Three thin leads run from a connector on the back of a gauge to its contacts. Inside the case they need a fixed point, so that a tug does not reach the soldered joints.

- The case floor is flat here, of 0.6 mm mild steel. It may get no more holes, and it is painted after everything fixed to it is in place.
- The leads share a sleeve 4.1 mm thick, which runs parallel to the floor.
- A nylon cable tie, 2.5 mm wide and about 1 mm thick, holds the sleeve. It is threaded by hand when the case is finished, and it must not slide along the leads.
- Take a tug as 10 N in any direction.
- No edge may cut the tie or the sleeve.
- The gauge works at -60 to +60 °C, in sheds.
- One goes into each gauge, 10,000 a year.

The floor may not be pierced, so the anchor is welded on. It is a small bridge of the same steel and thickness as the floor, DC01 of 0.6 mm, which suits spot welding. It is painted together with the case.

A strip 4 mm wide is blanked and bent four times. Each foot is 5 mm long and flat, with room for a weld. Between them the bridge stands 3.2 mm high and leaves an opening 2.6 mm high and 4.8 mm wide. The tie passes through with room to spare for paint and for threading by hand.

The sleeve lies along the bridge, and the tie goes round both. The two legs then stop the tie from sliding along the leads.

For a 10 N pull away from the floor, each leg carries 5 N, 3.4 mm from a weld in the middle of its foot: 5 x 3.4 = 17 N·mm, over 4 x 0.6² / 6 = 0.24 mm³, is 71 MPa. The steel takes that without yielding.

The blank is tumbled to take off the burr that could cut the nylon.

The model, in FreeCAD:

```python
"""Tie anchor."""

import FreeCAD as App
import Part
from FreeCAD import Vector
from math import cos, radians, sin

SHELL_T = 0.6
ANCHOR_W, ANCHOR_L, ANCHOR_H, ANCHOR_FOOT = 4, 6, 3.2, 5  # takes a 2.5 mm cable tie


def quarter(centre, radius, start):
    """A quarter circle in the XZ plane, from the angle start."""
    points = [centre + Vector(cos(radians(a)), 0, sin(radians(a))) * radius
              for a in (start, start + 45, start + 90)]
    return Part.Arc(*points).toShape()


def tie_anchor(r=0.6):
    """A bridge on two feet, which are spot welded to the case floor"""
    y = -ANCHOR_W / 2
    wall = ANCHOR_L / 2
    bottom = SHELL_T - ANCHOR_H
    knee = Vector(wall - SHELL_T - r, y, -r)  # centres of the bends
    ankle = Vector(wall + r, y, bottom + SHELL_T + r)
    end = ankle.x + ANCHOR_FOOT

    def line(x0, z0, x1, z1):
        return Part.makeLine(Vector(x0, y, z0), Vector(x1, y, z1))

    edges = [
        line(0, SHELL_T, knee.x, SHELL_T),
        quarter(knee, r + SHELL_T, 0),
        line(wall, knee.z, wall, ankle.z),
        quarter(ankle, r, 180),
        line(ankle.x, bottom + SHELL_T, end, bottom + SHELL_T),
        line(end, bottom + SHELL_T, end, bottom),
        line(end, bottom, ankle.x, bottom),
        quarter(ankle, r + SHELL_T, 180),
        line(wall - SHELL_T, ankle.z, wall - SHELL_T, knee.z),
        quarter(knee, r, 0),
        line(knee.x, 0, 0, 0),
        line(0, 0, 0, SHELL_T),
    ]
    profile = Part.Face(Part.Wire(edges))
    half = profile.extrude(Vector(0, ANCHOR_W, 0))

    # round the corners of the foot
    corners = [e for e in half.Edges
               if abs(e.CenterOfMass.x - end) < 1e-6 and abs(e.Length - SHELL_T) < 1e-6]
    half = half.makeFillet(1, corners)

    return half.fuse(half.mirror(Vector(0, 0, 0), Vector(1, 0, 0))).removeSplitter()


result = tie_anchor()
Part.show(result)
```
